- Lifts one corner of a 10.5 kg quadcopter. Turns clockwise, seen from above.
- Thrust: 25.7 N for most of the flight, at the least power; 54 N in bursts at 9,000 rpm and 1.2 N m.
- Next rotor axes: 419 mm away. Arms bend and tips wander, so at least 30 mm must stay free between discs of equal size.
- Seat below: 24 mm across, with 30 radial grooves 0.4 mm deep that pass the torque.
- Shaft: 5.99 mm. Its M6 thread starts 11 mm above the seat and ends at 24.5 mm.
- Nut on top: flange 14.2 mm across, 9.1 mm high, with the thread showing above it.
- Grass, grit and sun; changed in the field.
- 3,000 a year.

Hover power falls as the disc grows, so the diameter goes near the limit: 370 mm leaves 49 mm between tips. Three blades share the thrust, 18 N each in a burst. Tip speed is then 174 m/s, about half the speed of sound.

The blades are twisted, from about 23° at 46 mm radius to 10° at 155 mm. They thin from about 4 mm at the root to 1 mm at the tip, with the chord widest, about 30 mm, at 46 mm radius. Edges are 0.6 mm thick. As drawn, each blade meets the hub in a sharp corner, where a crack would start and could throw the blade. Before the mould is cut, that corner needs a 1 mm radius above and below the blade, fading out only where the blade nears the hub's top edge.

Injection moulding in PA6-GF30 repeats this shape at 3,000 a year, and the glass stiffens the thin blades. A solid hub would sink and cool slowly, so the 25 x 14 mm hub is cored from below. That leaves a boss round the 6.1 mm bore, a 2.9 mm outer wall, six ribs and a 3.5 mm roof. The boss takes the nut's clamp force, and boss and outer wall both bear on the grooved seat. The 14 mm height puts the nut fully on the thread.

The hub's side narrows upward by 0.6° all round. Under the blades the mould's lower half forms that side and draws downward, so as drawn it catches by about 0.1 mm. There the side must lean 0.6° the other way, narrowing toward the seat, before the mould is cut.

CAD program (build123d, mm):

```python
"""CW propeller."""

import functools
import math
from build123d import *

BLADES, HUB_D, HUB_H, HUB_BORE, HUB_DRAFT, HUB_EDGE = 3, 25, 14, 6.1, 0.6, 0.8
HUB_ROOM, HUB_ROOF, HUB_RIB, ROOM_DRAFT = (6.3, 9.6), 3.5, 2, 1     # cored from below
EDGE_LAND, CAMBER = 0.6, 0.04               # blunt blade edges
BLADE = [(6, 8, -8, 11.3, 3.6, 4.4), (14, 9.8, -10.5, 12.7, 3.3, 4.4), (22, 11.2, -12.7, 14.3, 3.4, 4.3), (32, 12.3, -14.4, 15.6, 3.7, 4.1),
         (46, 12.9, -15, 16, 4.3, 3.8), (63, 13.3, -13.9, 15.2, 4.9, 3.4), (80, 13.4, -12.6, 14.2, 5.5, 3.1), (100, 13.3, -10.7, 13.3, 6.2, 2.7),
         (120, 12.8, -9, 12.7, 7, 2.4), (139, 11.9, -7.6, 12.1, 8, 2.1), (155, 10.7, -6.3, 11.7, 8.7, 1.8), (167, 9, -5.2, 11.5, 9.4, 1.5),
         (176, 6.5, -4.3, 11.4, 10, 1.3), (181.5, 3.8, -3.7, 11.3, 10.5, 1.1), (185, 0.8, -3.2, 11.2, 10.8, 1)]
AEROFOIL = [(0, 0), (0.04, 0.42), (0.13, 0.82), (0.3, 1), (0.5, 0.9), (0.75, 0.54), (1, 0)]      # share of the chord, of the thickness


def turned(points):
    """The half section (radius, height) of a round piece."""
    return Face(Wire.make_polygon([(r, 0, z) for r, z in points]))


UP = (Align.CENTER, Align.CENTER, Align.MIN)


def camber_point(row, share, hand):
    """A point of a blade's mean line; hand is 1 for anticlockwise, -1 for clockwise."""
    r, lead, trail, lead_z, trail_z, _ = row
    return Vector(r, hand * (lead + (trail - lead) * share), lead_z + (trail_z - lead_z) * share + 4 * CAMBER * (lead - trail) * share * (1 - share))


def blade_section(row, hand):
    skins = [[camber_point(row, share, hand) + Vector(0, 0, side * (EDGE_LAND + (row[5] - EDGE_LAND) * full) / 2) for share, full in AEROFOIL] for side in (1, -1)]
    back, face = (Edge.make_spline(points, parameters=[math.sqrt(share) + share for share, _ in AEROFOIL]) for points in skins)
    return Wire([back, Edge.make_line(skins[0][-1], skins[1][-1]), face, Edge.make_line(skins[1][0], skins[0][0])])


@functools.cache
def propeller(hand):
    lean, depth = math.tan(math.radians(ROOM_DRAFT)), HUB_H - HUB_ROOF
    blade = Solid.make_loft([blade_section(row, hand) for row in BLADE])
    with BuildPart() as room:
        revolve(turned([(HUB_ROOM[0], 0), (HUB_ROOM[1], 0), (HUB_ROOM[1] - depth * lean, depth), (HUB_ROOM[0] + depth * lean, depth)]), Axis.Z)
        with BuildSketch(Plane.YZ):
            Trapezoid(HUB_RIB, depth, 90 + ROOM_DRAFT, align=(Align.CENTER, Align.MIN))
        rib = extrude(amount=HUB_D / 2, mode=Mode.PRIVATE)
        with PolarLocations(0, 2 * BLADES):
            add(rib, mode=Mode.SUBTRACT)
    with BuildPart() as prop:
        Cone(HUB_D / 2, HUB_D / 2 - HUB_H * math.tan(math.radians(HUB_DRAFT)), HUB_H, align=UP, rotation=(0, 0, 60))
        fillet(prop.edges().sort_by(Axis.Z)[-1], HUB_EDGE)
        with PolarLocations(0, BLADES):
            add(blade)
        add(room.part, mode=Mode.SUBTRACT)
        Hole(HUB_BORE / 2)
    return prop.part


result = propeller(-1)
```
